- First driver of a servo's gear train, fixed on the motor shaft. 30,000 a year.
- Datum: shaft axis, z 0 at the driven wheel's lower face, mm.
- Driven wheel: 41 teeth, module 0.2, 20 degrees, profile shift -0.5, teeth thinned by 0.04 for backlash, tip 8.4, axis 5.00 away, z 0 to 0.8, and it can rise by 0.1. Reduction wanted: about 4.5.
- Motor shaft: 1.0 across, with a flat 0.35 from the axis from z -0.3 to 1.2. The motor must take no pressing force.
- The motor is fitted with this part already on it, through a hole 4.02 across.
- 2 mN m at stall, 21,000 rpm, greased.
- The shop's smallest gear hob is module 0.3.

A centre distance of 5.00 at module 0.2 leaves 50 teeth in all, so this part has 9. The ratio is 4.56. A shift of +0.5 avoids undercut, whose limit there is 17 x 0.5 = 8.5 teeth. The tip is 2.34 across and passes the 4.02 hole easily.

Module 0.2 is below the smallest hob, so the teeth are metal injection moulded together with a D-shaped bore, then case-hardened. The tooth force is only 2 / 0.846 = 2.4 N.

The bore is 1.02 across, 0.01 a side over the shaft. The part slides on and is held by retaining compound, because only 0.24 of steel lies between bore and tooth root and a press fit would strain it. The flat carries the torque.

At 1.5 long it covers the wheel even when that has risen. A 0.05 chamfer at the lower end of the bore eases it onto the shaft.

CAD program (CadQuery, mm):

```python
"""Motor pinion. Its lower end is z 0 here, which is z -0.3 from the brief's datum."""

import math
import cadquery as cq

PINION_1 = dict(module=0.2, count=9, shift=0.5, tip_d=2.34)
PRESSURE_ANGLE = 20
GEAR_LEAD = 0.05
MOTOR_PINION_H = 1.5
BOND_PLAY = 0.02
MOTOR_SHAFT_D = 1
MOTOR_SHAFT_FLAT = 0.35


def polar(radius, degrees):
    return radius * math.cos(math.radians(degrees)), radius * math.sin(math.radians(degrees))


def gear_outline(module, count, shift, tip_d, backlash=0):
    """Involute teeth with round roots; the first tooth points along +X."""
    angle = math.radians(PRESSURE_ANGLE)
    pitch_r, tip_r = module * count / 2, tip_d / 2
    base_r, root_r = pitch_r * math.cos(angle), pitch_r - (1.25 - shift) * module
    foot_r = root_r + module / 8
    thickness = module * (math.pi / 2 + 2 * shift * math.tan(angle)) - backlash

    def half(radius):
        roll = math.acos(min(1, base_r / radius))
        return math.degrees(thickness / (2 * pitch_r) + math.tan(angle) - angle - math.tan(roll) + roll)

    start_r = max(base_r, foot_r)
    flank = [start_r + (tip_r - start_r) * share for share in (0, 0.15, 0.4, 0.7, 1)]
    if start_r - foot_r < module / 4:
        foot_r = start_r
    pitch = 360 / count
    outline = cq.Workplane("XY").moveTo(*polar(foot_r, -half(foot_r)))
    for at in (k * pitch for k in range(count)):
        if foot_r < start_r:
            outline = outline.lineTo(*polar(start_r, at - half(start_r)))
        outline = (
            outline
            .spline([polar(r, at - half(r)) for r in flank[1:]], includeCurrent=True)
            .threePointArc(polar(tip_r, at), polar(tip_r, at + half(tip_r)))
            .spline([polar(r, at + half(r)) for r in flank[-2::-1]], includeCurrent=True)
        )
        if foot_r < start_r:
            outline = outline.lineTo(*polar(foot_r, at + half(foot_r)))
        outline = outline.threePointArc(polar(root_r, at + pitch / 2), polar(foot_r, at + pitch - half(foot_r)))
    return outline.close()


def d_outline(d, flat):
    """The section of a shaft with a flat, which lies so far from the axis toward +X."""
    half_flat = math.sqrt((d / 2) ** 2 - flat**2)
    return (
        cq.Workplane("XY")
        .moveTo(flat, -half_flat)
        .threePointArc((-d / 2, 0), (flat, half_flat))
        .close()
    )


def pinion_bore_outline():
    return d_outline(MOTOR_SHAFT_D + BOND_PLAY, MOTOR_SHAFT_FLAT + BOND_PLAY / 2)


pinion = (
    gear_outline(**PINION_1)
    .extrude(MOTOR_PINION_H)
    .cut(pinion_bore_outline().extrude(MOTOR_PINION_H))
    .faces("<Z")
    .edges(cq.selectors.BoxSelector((-0.4, -0.4, -0.1), (0.4, 0.4, 0.1)))
    .chamfer(GEAR_LEAD)
)

result = pinion
```
